Two of these go into each tractor, 600 a year. Each one guides a sprung bumper and works a limit switch.

Measure y rearward from the bumper carrier's front face, on the pin's axis. The carrier is 4 mm thick with a 7.8 mm hole. It must hang with 0.8 mm of end play and come off from the front, where a recess 4.5 mm deep and 14 mm high is free. An acetal block lies from y = 25 to 63, with a 10.1 mm bore from y = 43 on. A spring of 11.8 mm inside diameter sits round the pin ahead of that bore and pushes forward with 10 to 25 N. The block must also stop the forward travel.

The stroke is 17 mm rearward. A switch roller of 10 mm diameter stands at y = 95, with its centre 8.5 mm beside the axis. It must be pushed away by more than 2 mm and less than 5.5 mm. Behind the block a 20 mm diameter is free to y = 120. Expect floor grit and damp mopping.

One turned piece does all three jobs. The 10 mm shank slides in the block. Behind it a 16 mm head meets the block's rear face at y = 63 and stops the bumper's forward travel. The pin is therefore put in from behind, spigot first.

The head ends in a ramp that falls from 8 to 3.5 mm radius over 8 mm. Moving back, it pushes the roller in by 4.5 mm. That is well past the 2 mm at which the switch opens and 1 mm short of its limit. The switch opens after about 5 mm of bumper travel: the carrier first takes up its 0.8 mm of play, and the pin then moves 4.2 mm.

At the front a 7 mm spigot, 4.8 mm long, carries the 4 mm carrier with the wanted 0.8 mm of play. An M4 thread in its end takes a screw and washer, which fit in the recess. A pin that is round all over would turn with that screw, which could then be neither tightened nor undone. The head therefore has two milled flats 13 mm across, from y = 63 to 73. The screw is turned from the front while a spanner from below holds the pin, which is first turned until its flats face the spanner. Beside the 10.1 mm bore the flats still leave 1.45 mm of the face that stops the bumper, and the roller touches the head only behind y = 78.

Stainless 303 turns freely and will not rust in the bore, so the pin needs no plating that would wear off.

The part in CadQuery (millimetres):

```python
"""Guide pin.

Its z is the brief's y, from the carrier's front face. APRON_Y, BEAM_Y and CARRIER_Y count from the bumper's face, 23 mm further forward.
"""

import cadquery as cq

PANEL = 4
APRON_Y = 44
BEAM_Y = APRON_Y + PANEL
BAR_DEPTH = 23
CARRIER_Y = BAR_DEPTH
GUIDE_D = 10
GUIDE_BLOCK = (40, 38, 20)
GUIDE_SPIGOT, ROCK = 7, 0.8  # the carrier hangs on the pins' spigots with so much play, and rocks when one end is struck
GUIDE_HEAD, CAM_LIFT = (16, 22, 8), 4.5  # diameter, length, ramp
GUIDE_FLATS = (13, 10)  # across, length: a spanner holds the pin here while its screw is turned
PITCH = {3: 0.5, 4: 0.7, 5: 0.8, 6: 1, 8: 1.25, 10: 1.5}  # ISO metric coarse
TAP_DRILL = {3: 2.5, 4: 3.3, 5: 4.2, 6: 5, 8: 6.8}


def half_section(points):
    """Radius and height of a round piece, revolved about z."""
    return cq.Workplane("XZ").polyline(points).close().revolve(360, (0, 0, 0), (0, 1, 0))


def tap_blind(d, depth):
    """A thread of that depth; its tap drill goes three pitches further and ends in a point."""
    core, floor = TAP_DRILL[d], depth + 3 * PITCH[d]
    return half_section([(0, 0), (d / 2, 0), (d / 2, depth), (core / 2, depth), (core / 2, floor), (0, floor + 0.3 * core)])


GUIDE_L = BEAM_Y + GUIDE_BLOCK[1] - CARRIER_Y
GUIDE_PIN = [(0, 0), (GUIDE_SPIGOT / 2 - 0.3, 0), (GUIDE_SPIGOT / 2, 0.3), (GUIDE_SPIGOT / 2, PANEL + ROCK), (GUIDE_D / 2 - 0.3, PANEL + ROCK), (GUIDE_D / 2, PANEL + ROCK + 0.3),
             (GUIDE_D / 2, GUIDE_L), (GUIDE_HEAD[0] / 2, GUIDE_L), (GUIDE_HEAD[0] / 2, GUIDE_L + GUIDE_HEAD[1]),
             (GUIDE_HEAD[0] / 2 - CAM_LIFT, GUIDE_L + GUIDE_HEAD[1] + GUIDE_HEAD[2]), (0, GUIDE_L + GUIDE_HEAD[1] + GUIDE_HEAD[2])]
GUIDE_THREAD = 11

flats = (
    cq.Workplane("XY", origin=(0, 0, GUIDE_L))
    .pushPoints([(s * (GUIDE_FLATS[0] + GUIDE_HEAD[0]) / 2, 0) for s in (-1, 1)])
    .rect(GUIDE_HEAD[0], GUIDE_HEAD[0])
    .extrude(GUIDE_FLATS[1])
)

pin = half_section(GUIDE_PIN)
pin = pin.cut(flats)  # the roller never comes this far forward
pin = pin.cut(tap_blind(4, GUIDE_THREAD))

result = pin
```
